This hollow rod pushes the load of an electric actuator and slides over the drive screw as it retracts. Measure from the front face of the carriage that drives it.

- Carriage: M35 x 1.5 thread, 12 mm deep, then a 32 mm seat for a 7 mm pilot. The rod's end face clamps the ball nut at 60 N m.
- Front: a steel end piece with an M24 x 1.5 thread, 27.5 mm long.
- It runs in a bush with a 35.02 mm bore and through a rubber scraper, whose front face is 232 mm ahead with the rod in. The rod can overrun 3 mm further in.
- The screw is 16 mm across. Its free end carries a 21.8 mm plastic ring that must be steadied inside the rod.
- Load 420 N; 200 mm stroke, two shifts, dry air.
- Moving mass counts against lifting capacity.
- 2,000 a year.

Stress hardly matters: the clamping force of about 60 / (0.2 x 0.035) = 8.6 kN puts 29 N/mm² on the 300 mm² end face. Mass and wear decide. I turn the rod from 6061-T6 tube, about a third of steel's weight, then grind, hard anodise and polish the running face. It is 34.93 mm before coating and about 34.95 mm after, which leaves 0.07 mm in the bush.

The rod is 256.5 mm long, with 19 mm inside the carriage. Its front end is then 237.5 mm ahead, and even after a 3 mm overrun the scraper still sits on the full diameter.

The bore is 22 mm, reamed true to the rear pilot, so it gives the ring 0.2 mm of play and keeps the screw's end centred. Steps and threads follow the neighbours: a 31.96 mm pilot behind the M35 thread, and M24 x 1.5 cut 30 mm deep at the front. A tapered nose helps the rod through the scraper.

CAD program (OpenSCAD, mm):

```openscad
// Rod. z = 0 is its front end and z points back; the carriage's front face lies at z = 237.5.
// The tip ring runs in its bore, which is reamed and true to the pilot.

$fn = 96;
eps = 0.01;

STROKE = 200;
OVERTRAVEL = 3;
LEAD_IN = 0.5;
FLANGE_T = 14;
FRONT_T = 16;
FRONT_BOSS = 11;
BUMPER_T = 2;
NUT_D = 32;
ROD_D = 35;
ROD_BORE = 22;
ROD_THREAD_L = 12;
ROD_PILOT_L = 7;
FINE = 1.5;
ROD_PLAY = 0.07;  // coated and polished, the rod is 34.95 and has 0.07 of play in the fitted bush
PILOT_PLAY = 0.04;
TIP_OUT = 39;
STUD_L = 29;
NECK_L = 8.5;
SQUARE_L = 8;
COLLAR_L = 2;
PLUG_D = 24;
PLUG_L = 27.5;
BASE_Y = FLANGE_T + FRONT_T;
SLIDER_Y = BASE_Y + FRONT_BOSS + BUMPER_T + OVERTRAVEL + STROKE;
ROD_Y = STUD_L + NECK_L + SQUARE_L + COLLAR_L - TIP_OUT;
RING_Y = SLIDER_Y + ROD_THREAD_L + ROD_PILOT_L;
ROD_L = RING_Y - ROD_Y;

// A face at z that looks down.
module under(z) {
    translate([0, 0, z]) rotate([0, 180, 0]) children();
}

// A hole down into the face at z = 0, with a lead-in chamfer.
module hole(d, depth, lead = 0) {
    translate([0, 0, -depth]) cylinder(h = depth + eps, d = d);
    if (lead > 0)
        translate([0, 0, -lead])
            cylinder(h = lead + eps, r1 = d / 2, r2 = d / 2 + lead + eps);
}

// [radius, z] of the outside, from the front: scraper lead-in, running face, M35 x 1.5, pilot.
function rod_profile() =
    let (r = (ROD_D - ROD_PLAY) / 2, pilot = (NUT_D - PILOT_PLAY) / 2, end = ROD_L - ROD_PILOT_L)
    [[r - 0.5, 0], [r, 1.2], [r, end - 1.5], [pilot, end], [pilot, ROD_L - LEAD_IN], [pilot - LEAD_IN, ROD_L]];

module rod() {
    difference() {
        rotate_extrude() polygon(concat([[0, 0]], rod_profile(), [[0, ROD_L]]));
        translate([0, 0, ROD_L]) hole(ROD_BORE, ROD_L + eps, 1);
        under(0) {
            hole(PLUG_D - FINE, PLUG_L + 6);
            hole(PLUG_D, PLUG_L + 2.5, LEAD_IN);
        }
    }
}

rod();
```
